Half way up a dispenser's tower, this piece spaces two posts, steadies a sensor strip and shows a signal lamp. Take the point midway between the posts, on their centre line, as datum. The posts are 22 mm wide and 2.5 mm thick; their inner faces are 60 mm apart, each with a slot 10.2 × 2.6 mm on that line. The strip, 17 mm wide, comes from below, 11.5 ahead, with a tab 10 wide and 2.5 thick. A 10 mm LED with a 10.8 mm flange rises from a board underneath, 1.2 ahead; the board's two 2.3 × 4 mm screws sit 5.8 behind and 7 to each side. Unplugging the lamp loads a screw with up to 17 N. Splashes are likely. Yearly need: 20,000.

Everything here lies in one plane, so the shelf is laser cut from 2.5 mm plywood, the thickness that the posts' slots take.

A bar 22 × 60 mm fills the gap between the posts, and its shoulders set their spacing. A 10 mm tab at each end locks into the slots without a screw.

The strip stands at the bar's front edge, so a lug as wide as the strip, 17 mm, reaches 15 mm ahead of the datum. It leaves 2.2 mm of wood in front of the strip's slot. Without the lug that slot would be open at the front and the strip could lean out.

The lamp's hole is 11.2 mm, 0.2 mm clear all round the flange, and 3.4 mm of wood separates it from the slot. Two 1.8 mm pilot holes take the board's screws, whose hold of about 50 N covers the pull on the plug.

The model, in build123d:

```python
"""Shelf. x runs rearward, and the point midway between the posts lies at x = TOWER_X, y = 0; the underside is at z = 0."""

from build123d import *

PLY = 2.5
SLOT_PLAY = 0.1  # over the sheet, which is sorted by thickness: a snug push fit
TAB = 10
TAB_PLAY = 0.2  # along a slot, where both faces are cut
TAB_OUT = PLY - 0.2  # ends just under flush with the post's outer face
TAB_LEAD = 0.3  # lead-in on each corner of a tab
PILOT = 1.8
CORNER = 1
TOWER_X = 35.5
TOWER_GAP = 60
UPRIGHT_W = 22
STRIP_X = 24
STRIP_W = 17
LUG_FRONT = 20.5
LAMP_X = 34.3
LAMP_RIM_D = 10.8
LAMP_HOLE = LAMP_RIM_D + 0.4
LAMP_SCREWS = [(7, -7), (7, 7)]


def tab(width):
    """A tab along x that reaches out to either side of a panel's edge."""
    with BuildSketch() as outline:
        Rectangle(width, 2 * TAB_OUT)
        chamfer(outline.vertices(), TAB_LEAD)
    return outline.sketch


def slot(width):
    """The slot along x that takes a tab of that width."""
    with BuildSketch() as outline:
        Rectangle(width + TAB_PLAY, PLY + SLOT_PLAY)
    return outline.sketch


with BuildPart() as shelf:
    with BuildSketch():
        with Locations((TOWER_X, 0)):
            RectangleRounded(UPRIGHT_W, TOWER_GAP, CORNER)
        with Locations((LUG_FRONT, 0)):
            RectangleRounded(UPRIGHT_W, STRIP_W, CORNER, align=(Align.MIN, Align.CENTER))
        with Locations((TOWER_X, -TOWER_GAP / 2), (TOWER_X, TOWER_GAP / 2)):
            add(tab(TAB))
        with Locations((STRIP_X, 0)):
            add(slot(TAB), rotation=90, mode=Mode.SUBTRACT)
        with Locations((LAMP_X, 0)):
            Circle(LAMP_HOLE / 2, mode=Mode.SUBTRACT)
            with Locations(*LAMP_SCREWS):
                Circle(PILOT / 2, mode=Mode.SUBTRACT)
    extrude(amount=PLY)

result = shelf.part
```
